An aiming circle on glass, 8 mm across and 2 mm thick, has to be moved sideways until it covers the spot that a pyrometer measures. Its holder sits in a round room 11 mm in diameter. From the room's floor, the marked face belongs at 0.2 mm, and a fixed tube closes the room at 12.1 mm. Three M2.5 set screws, 120° apart, press on the holder 6.1 mm from the floor and must be able to shift it 0.5 mm in any direction. The view enters by a 6 mm hole in the floor and leaves by a 7 mm bore in the tube. 600 are needed a year, for a dry, sealed interior up to 60 °C.

The room and the shift settle the outside: 11 mm less 0.5 mm all round gives 10 mm. The length is 11.9 mm, which leaves 0.2 mm between floor and tube. The cell can therefore slide but hardly tilt.

It is turned from C360 brass and blackened, because it surrounds the view. A seat 8.1 mm wide and 2.2 mm deep takes the glass, glued against a shoulder, with its marked face 0.2 mm inside the end, so it does not rub on the floor.

Behind the seat the bore is 7 mm, wider than the 6 mm hole that feeds it. The wall there is 1.5 mm, and that is where the screws press. They meet the cell almost at mid-length, so they push it sideways without tipping it, and their tips are more than 2 mm clear of the glass seat.

CAD program (OpenSCAD, mm):

```openscad
// Reticle cell.

$fn = 96;

SIGHT_DROP = 13;
PINHOLE_Y = 91;
// A tilted mirror ahead of the cell passes the infrared to the pinhole that sets the measured spot, and turns the view aside.
// Its glass lifts the infrared; glass and wavelength put the infrared's focus behind the visible one.
IR_LIFT = 0.35;
IR_LAG = 0.75;
FOLD = SIGHT_DROP - IR_LIFT;
RETICLE_Y = PINHOLE_Y + IR_LAG + FOLD;  // sharp together with the pinhole
RETICLE_D = 8;
GLASS_T = 2;
LIGHT_D = 7;
GLASS_SEAT = GLASS_T + 0.2;
BLOCK_Y = 85;
SIGHT_PORT_D = 12;
SIGHT_PORT_PITCH = 1;
PORT_SPIGOT = 7.5;
RETICLE_ROOM_D = SIGHT_PORT_D - SIGHT_PORT_PITCH;
RETICLE_FLOOR = RETICLE_Y - BLOCK_Y + GLASS_SEAT - GLASS_T;
RETICLE_CELL_D = RETICLE_ROOM_D - 1;
RETICLE_CELL_L = RETICLE_FLOOR - PORT_SPIGOT - 0.2;
RETICLE_CELL_CHAMFER = 0.2;

RETICLE_CELL_OUT = [
    [RETICLE_CELL_D / 2 - RETICLE_CELL_CHAMFER, 0],
    [RETICLE_CELL_D / 2, RETICLE_CELL_CHAMFER],
    [RETICLE_CELL_D / 2, RETICLE_CELL_L - RETICLE_CELL_CHAMFER],
    [RETICLE_CELL_D / 2 - RETICLE_CELL_CHAMFER, RETICLE_CELL_L]
];
RETICLE_CELL_IN = [
    [LIGHT_D / 2, RETICLE_CELL_L],
    [LIGHT_D / 2, GLASS_SEAT],
    [(RETICLE_D + 0.1) / 2, GLASS_SEAT],
    [(RETICLE_D + 0.1) / 2, 0]
];

module cell() {
    rotate_extrude()
        polygon(concat(RETICLE_CELL_OUT, RETICLE_CELL_IN));
}

cell();
```
